The sliding leg of a robot's telescopic push handle; two per robot, 8,000 a year. It runs through a fixed guide and latches at both ends of a 300 mm stroke.

Measured down from its top end:
- The handle's spigot, 24.8 mm across, plugs in at the top. A 5 mm cross pin holds it at 6.5 mm, running side to side.
- The guide's bore is 28.3 mm.
- A sprung 6 mm bolt with a blunt cone nose, 31° off flat, comes in from the outboard side. It meets the leg at 43 mm when stowed and at 343 mm when raised. Stowed, one hand's pull must free it. Raised, it must lock.
- A 6 × 3 mm magnet sits on the inboard side at 333 mm, in the robot's right leg only.
- A slide ring is held at 402 mm by one 3 mm pin, which runs right through from side to side.
- Stowed, the leg stands on a stop at 409 mm.
- Raised, it bends with up to 70 N m fore and aft where it leaves the guide, 313 mm down. Hands touch it.

Guide and spigot point to a stock size: 28 × 1.5 mm tube in 6063-T6. Its section modulus is 785 mm³, so 70 N m gives 89 MPa, about half of a yield near 170. Steel would be heavier and isn't needed. The tube is sawn to 409 mm, drilled in a jig and anodised black, which gives a hard sliding face.

The two latch seats differ on purpose. Raised, the bolt enters a plain 6.8 mm hole whose square edge it can't climb. Stowed, the same hole is sunk with an 11 mm cone at the bolt's own 31°. Pulling up pushes the bolt out, with no latch to press. The cone runs out through the tube's face, so no rim is left to catch the nose.

The latch holes and the magnet's hole face sideways, where fore-and-aft bending stresses the tube least. The magnet's hole goes through one wall only, and so do the latch holes. The left leg has the magnet's hole too and leaves it empty, so one tube serves both sides.

CAD program (OpenSCAD, mm):

```openscad
/* Inner tube. The stowed hole is a detent: a pull of 20 to 40 N on the handle cams both bolts out. The raised hole is square-edged and locks,
until the latches of both legs are pressed and the handle sinks by its weight.
z points up, and z = 0 lies 25 mm above the tube's top end; x points outboard. */

$fn = 96;
eps = 0.01;

SIDES = [-1, 1];  // inboard, outboard
STROKE = 300;
INNER_TUBE = [25, 434];
INNER_D = 28;
TUBE_WALL = 1.5;
NECK_PIN = 31.5;
LATCH_PIN = 68;
STOP_PIN = 120;
HALL_AT = 358;
BOLT_D = 6;
STOW_RAMP = [11, 3.3];  // diameter, depth
GLIDE_AT = STOP_PIN + 2 + STROKE;
BOLT_HOLE = BOLT_D + 0.8;

// down, side, diameter, depth from x = 25 * side
INNER_HOLES = [
    [NECK_PIN, 1, 5, 42],
    [LATCH_PIN + STROKE, 1, BOLT_HOLE, 17],
    [HALL_AT, -1, 6, 17],
    for (side = SIDES) [GLIDE_AT + 5, side, 3, 17]
];

module tube(d, span) {
    translate([0, 0, -span[1]])
        difference() {
            cylinder(d = d, h = span[1] - span[0]);
            translate([0, 0, -1])
                cylinder(d = d - 2 * TUBE_WALL, h = span[1] - span[0] + 2);
        }
}

module cross_holes(table) {
    for (hole = table)
        translate([25 * hole[1], 0, -hole[0]])
            rotate([0, -90 * hole[1], 0])
                cylinder(d = hole[2], h = hole[3]);
}

// The bolt's hole with the ramp that cams it out
module stow_hole(depth = 6) {
    translate([INNER_D / 2, 0, -LATCH_PIN])
        rotate([0, 90, 0]) {
            translate([0, 0, -depth])
                cylinder(d = BOLT_HOLE, h = depth + 0.5);
            translate([0, 0, -STOW_RAMP[1]])
                cylinder(
                    h = STOW_RAMP[1] + eps,
                    r1 = 0,
                    r2 = STOW_RAMP[0] / 2 * (1 + eps / STOW_RAMP[1])
                );
        }
}

difference() {
    tube(INNER_D, INNER_TUBE);
    cross_holes(INNER_HOLES);
    stow_hole();
}
```
